- Covers two AA cells in the back of a toy's handset.
- EN IEC 62115 applies: it opens only with a tool, and whatever fastens it must stay on it when loosened.
- Datum: the middle of its outer face, which lies flush with the handset; x along the cells, depth inward.
- Opening: 75.3 x 33.3 mm, corners of about 3 mm, with a ledge 1.5 mm down.
- Beyond the cells, at x = ±33 on the middle line, the handset has round recesses 7.3 mm wide and 3.1 mm deep. From the floor of each a screw hole goes on: 2.5 mm wide down to 6.7 mm from the face, then 1.75 mm wide, where the thread bites, down to 12 mm.
- Cells: their tops lie 2.2 mm down.
- Three contact plates, 0.4 mm thick, stand loose in slots: at x = 27.6 to 28, y = ±7.4, and at x = -27.6 to -28, y = 0. Their upper edges lie 4.35 mm down and must not lift. Toward the cells each slot is open over its middle 8.6 mm, the one at x = -28 over 23.6 mm.
- 100,000 a year, opened by parents for years.

A clip would open without a tool, so the door has two screws, and these must not get lost. I sink a 7 mm cup into each recess. Its floor is 1.2 mm thick and has a 1.8 mm hole. A 2.2 mm screw with a plain 1.55 mm neck cuts its way through once; after that the thread can't fall back, and the screw hangs in the door. The head sits 1.9 mm down, below the face.

The plate is ABS, 75 x 33 mm and 1.5 mm thick. It fills the ledge's depth with 0.15 mm of gap all round, and stays 0.7 mm clear of the cells.

The contact plates can ride up as cells are changed, and the door, which is off then, can't stop them. Three short ribs, 1.2 mm thick, push them back down as the door is screwed on. The ribs reach down to 0.1 mm above the plates' edges and keep them in their slots while the door is shut.

Cups and ribs all point inward, so a plain two-part mould makes the door.

CAD program (FreeCAD, mm):

```python
"""Handset door. The middle of its outer face is at (0, 27, 1.5), and Z points outward."""

import math
import FreeCAD as App
import Part
from FreeCAD import Vector

WALL = 1.5
DRAFT = 1.2  # degrees, skins and walls
RIB_DRAFT = 0.6  # degrees, ribs and bosses
LEAD_IN = 0.3
WELL_D = 4.7
WELL_OUT = 7
CAPTIVE_HOLE = 1.8
CUP_SEAT, CUP_DEEP = 1.9, 3.1  # under the cover's face: the screw's head, the cup's bottom
BAY, BAY_FLOOR, BAY_TOP = (-28, 12, 28, 42), 2.5, 19  # two AA cells, IEC LR6
BAY_SCREWS = [(-33, 27), (33, 27)]
BAY_DOOR = (-37.5, 10.5, 37.5, 43.5)
AA_D = 14.3
AA_ROWS = (19.6, 34.4)
CONTACT_UP = 5


def oblong(x0, y0, x1, y1, z, r=0):
    """A closed rectangular wire at height z, with corner radius r."""
    if not r:
        return Part.makePolygon([Vector(x0, y0, z), Vector(x1, y0, z), Vector(x1, y1, z), Vector(x0, y1, z), Vector(x0, y0, z)])
    k = r * (1 - math.sqrt(0.5))
    corners = [
        [Vector(x0, y0 + r, z), Vector(x0 + k, y0 + k, z), Vector(x0 + r, y0, z)],
        [Vector(x1 - r, y0, z), Vector(x1 - k, y0 + k, z), Vector(x1, y0 + r, z)],
        [Vector(x1, y1 - r, z), Vector(x1 - k, y1 - k, z), Vector(x1 - r, y1, z)],
        [Vector(x0 + r, y1, z), Vector(x0 + k, y1 - k, z), Vector(x0, y1 - r, z)],
    ]
    edges = []
    for corner, following in zip(corners, corners[1:] + corners[:1]):
        edges.append(Part.Arc(*corner).toShape())
        edges.append(Part.LineSegment(corner[-1], following[0]).toShape())
    return Part.Wire(edges)


def prism(x0, y0, x1, y1, z0, z1, r=0, draft=DRAFT):
    """A drafted extrusion that narrows from z0 to z1 and has the outline's size at z0."""
    by = (z1 - z0) * math.tan(math.radians(draft))
    foot = oblong(x0, y0, x1, y1, z0, r)
    end = oblong(x0 + by, y0 + by, x1 - by, y1 - by, z1, r - by if r else 0)
    return Part.makeLoft([foot, end], True, True)


def post(at, d, z0, z1, draft=RIB_DRAFT):
    """A round boss or core pin of diameter d at z0 that thickens toward z1."""
    height = z1 - z0
    return Part.makeCone(d / 2, d / 2 + height * math.tan(math.radians(draft)), height, Vector(at[0], at[1], z0))


def pin(at, d, z0, z1):
    return Part.makeCylinder(d / 2, z1 - z0, Vector(at[0], at[1], z0))


def peg(at, d, root, tip, lead=LEAD_IN):
    """A pin with a lead-in at its tip."""
    shoulder = tip - math.copysign(lead, tip - root)
    profile = [(0, root), (d / 2, root), (d / 2, shoulder), (d / 2 - lead, tip), (0, tip), (0, root)]
    face = Part.Face(Part.makePolygon([Vector(x, 0, z) for x, z in profile]))
    solid = face.revolve(Vector(0, 0, 0), Vector(0, 0, 1), 360)
    return solid.translated(Vector(at[0], at[1], 0))


AA_Z = BAY_FLOOR + AA_D / 2
CONTACTS = [(1, AA_ROWS[0]), (1, AA_ROWS[1]), (-1, sum(AA_ROWS) / 2)]  # end, row

# Three ribs keep the contact plates down in their slots.
down = AA_Z + CONTACT_UP + 0.1 - BAY_TOP + WALL
keepers = []
for end, y in CONTACTS:
    x = end * (BAY[2] - 0.7)
    keepers.append(prism(x - 0.6, y - 3, x + 0.6, y + 3, down, 0, draft=-RIB_DRAFT))

# Its screws cut their way once through the floors of its cups, and hang there.
cups = [peg(at, WELL_OUT, 0, WALL - CUP_DEEP) for at in BAY_SCREWS]
outside = prism(*BAY_DOOR, 0, WALL, 3).multiFuse(cups + keepers).removeSplitter()

pins = []
for at in BAY_SCREWS:
    pins.append(post(at, WELL_D, WALL - CUP_SEAT, WALL + 1))
    pins.append(pin(at, CAPTIVE_HOLE, -CUP_DEEP, 0))

result = outside.cut(pins).removeSplitter()
Part.show(result)
```
